We need the sheet for the stator core of a drone motor with twelve teeth and fourteen magnets. The finished core is 6 mm high. It is bonded on a 10.96 mm tube, and the magnets' inner faces lie on a 23.4 mm circle with a 0.2 mm air gap.

At 21,000 rpm the field alternates at 2,450 Hz. Each tooth carries 22 µWb, and half of that returns each way through the yoke. Keep the teeth below about 1.8 T.

The core gets 0.2 mm of insulation in its slots, then seven turns of 0.55 mm wire per tooth, laid in through the slot mouths. The sheets have to be lined up on a mandrel for stacking and winding. There are four motors to a craft and 1,000 craft a year, so quote for 4,000 cores.

At 2,450 Hz eddy currents set the sheet thickness. I use electrical steel 0.2 mm thick (grade NO20), thirty sheets to a core. Eddy loss goes with thickness squared, so 0.35 mm sheet would lose three times as much. That makes 120,000 sheets a year, which justifies a progressive stamping die.

The outside is 23 mm, for the 0.2 mm gap, and the bore 11 mm. Teeth are 2.2 mm wide: 22 µWb over 2.2 x 6 mm, 95% of it steel, is 1.75 T. The yoke is 1.5 mm deep and carries half the flux at about 1.3 T.

Slot mouths are 1.4 mm wide. With insulation on both sides, 1.0 mm remains for the 0.55 mm wire. The tooth tips spread into shoes, 0.7 mm thick at the mouth.

A half-round notch of 0.5 mm radius in the bore takes the mandrel's key. It lies under a tooth, where the iron is deepest, so it does not pinch the yoke between teeth.

CAD program (build123d, mm):

```python
"""Stator lamination."""

import math
from build123d import *

stator_d = 23
stator_bore = 11
teeth = 12
sheet_t = 0.2
yoke_r, tooth_w, shoe_r, slot_mouth = 7, 2.2, 10.7, 1.4
notch_d, notch_angle = 1, 180 / teeth  # in the bore, under a tooth: the key of the stacking and winding mandrels lies in it


def sin(a):
    return math.sin(math.radians(a))


def cos(a):
    return math.cos(math.radians(a))


def polar(r, a):
    return r * cos(a), r * sin(a)


def outline(corners, plane=Plane.XY):
    """A sketch through corners (x, y) or (x, y, radius)."""
    with BuildSketch(plane) as sketch:
        Polygon(*[c[:2] for c in corners], align=None)
        for x, y, r in (c for c in corners if len(c) > 2 and c[2]):
            fillet(sketch.vertices().sort_by_distance((x, y, 0))[0], r)
    return sketch.sketch


def stator_slot(coat=0.0):
    """One slot, about +x, open past the teeth; coat narrows it all round."""
    half, side_of_tooth, mouth = 180 / teeth, tooth_w / 2 + coat, slot_mouth / 2 - coat
    flank = [(r * cos(half) + side_of_tooth * sin(half), r * sin(half) - side_of_tooth * cos(half), 0.25) for r in (yoke_r + coat, shoe_r - 0.2 - coat)]
    side = [*flank, (shoe_r + 0.1 - coat, mouth, 0.2), (stator_d / 2 + 0.4, mouth, 0.2)]
    return [*side, *[(x, -y, r) for x, y, r in reversed(side)]]


def stator_section(bore, coat=0.0):
    slot = outline(stator_slot(coat))
    with BuildSketch() as star:
        Circle(stator_d / 2)
        Circle(bore / 2, mode=Mode.SUBTRACT)
        with PolarLocations(0, teeth):
            add(slot, mode=Mode.SUBTRACT)
    return star.sketch


with BuildPart() as sheet:
    extrude(stator_section(stator_bore), sheet_t)
    with Locations(polar(stator_bore / 2, notch_angle)):
        Hole(notch_d / 2)

result = sheet.part
```
